Twelve of these carry the rods of a fast delta robot. One end screws into an M10 thread, 18 mm deep, in a flat face. The other end is a 25 mm ball whose centre stands 30 mm in front of that face. An acetal socket covers the ball from its far side to 2 mm past the centre, toward the face, with 0.04 mm of play all round, and swings up to 50 degrees from square, in any direction, millions of times. It runs dry. The rod can load the ball with 1,300 N across the stud. The joint sees dust, splashes and reversing loads, and must not work loose. A fitter tightens it from the side with a spanner. 2,400 a year.

The swing and the bending pull against each other at the neck, so that comes first. An 11 mm neck takes up asin(5.5/12.5) = 26 degrees of the ball, and the socket's lip another 9. This leaves 55 degrees, less a 2.5 mm blend, which meets the ball at asin(8/15) = 32 degrees. So the lip reaches the blend at 49 degrees, and at 50 the blend stands 0.02 mm proud of the ball. The socket's 0.04 mm of play can't be counted on to take that up, as the rod's load presses the ball against one side of the socket, then the other. So the stud as drawn misses the 50 degrees by one, and the blend at the ball must shrink to 1.5 mm. It then meets the ball at asin(7/14) = 30 degrees, and the lip stays clear up to 50.8. A 13 mm neck would leave 49 even without a blend, and touch.

The load bends the neck 15 mm from the ball's centre: 1,300 x 15 / 131 mm3 = 149 N/mm2. So I turn the stud from 420 stainless bar tempered to 800 N/mm2. That also bears the smaller blend at the ball, where 1,300 x 12 / 131 = 119 N/mm2 rises to about 200 at the notch. Only the ball is hardened and ground, so the acetal runs on a smooth surface and the thread stays tough.

Below the neck a cone widens to an 18 mm collar, which seats on the face. Two flats, 15 mm apart, take the spanner. The M10 shank is 15 mm long and relieved under the collar. About 14 kN of preload and thread locker keep it seated at full load.

CAD program (CadQuery, mm):

```python
"""Ball stud. z = 0 is the shoulder."""

import cadquery as cq

ROD_GAP = 130
PIN_L = 70
BALL_D, STUD_NECK, STUD_COLLAR, STUD_FLATS, STUD_THREAD = 25, 11, 18, 15, 15
STUD_H = (ROD_GAP - PIN_L) / 2

STUD_RELIEF, STUD_COLLAR_H, STUD_CONE, STUD_TOP, NECK_BLEND = (7.8, 3), 5, 15, STUD_H + 12, 2.5

r, neck, (relief, relief_l) = BALL_D / 2, STUD_NECK / 2, STUD_RELIEF

profile = (
    cq.Sketch()
    .polygon([(0, -STUD_THREAD), (4, -STUD_THREAD), (5, 1 - STUD_THREAD), (5, -relief_l), (relief / 2, -relief_l), (relief / 2, 0),
              (STUD_COLLAR / 2, 0), (STUD_COLLAR / 2, STUD_COLLAR_H),
              (neck, STUD_CONE), (neck, STUD_H), (0, STUD_H), (0, -STUD_THREAD)])
    .vertices(cq.selectors.NearestToPointSelector((neck, STUD_CONE, 0)))
    .fillet(NECK_BLEND)
)

ball = (
    cq.Workplane("XY", origin=(0, 0, STUD_H))
    .sphere(r)
    .cut(cq.Workplane("XY", origin=(0, 0, STUD_TOP)).box(2 * BALL_D, 2 * BALL_D, BALL_D, centered=(True, True, False)))
)

flats = (
    cq.Workplane("XY")
    .pushPoints([(0, STUD_FLATS / 2 + 5), (0, -STUD_FLATS / 2 - 5)])
    .box(STUD_COLLAR, 10, STUD_CONE, centered=(True, True, False))
)

stud = (
    cq.Workplane("XZ")
    .placeSketch(profile)
    .revolve(360, (0, 0, 0), (0, 1, 0))
    .union(ball)
    .edges("%CIRCLE")
    .filter(lambda e: abs(e.radius() - neck) < 0.01 and e.Center().z > STUD_CONE + 3)
    .fillet(NECK_BLEND)
    .cut(flats)
)

result = stud
```
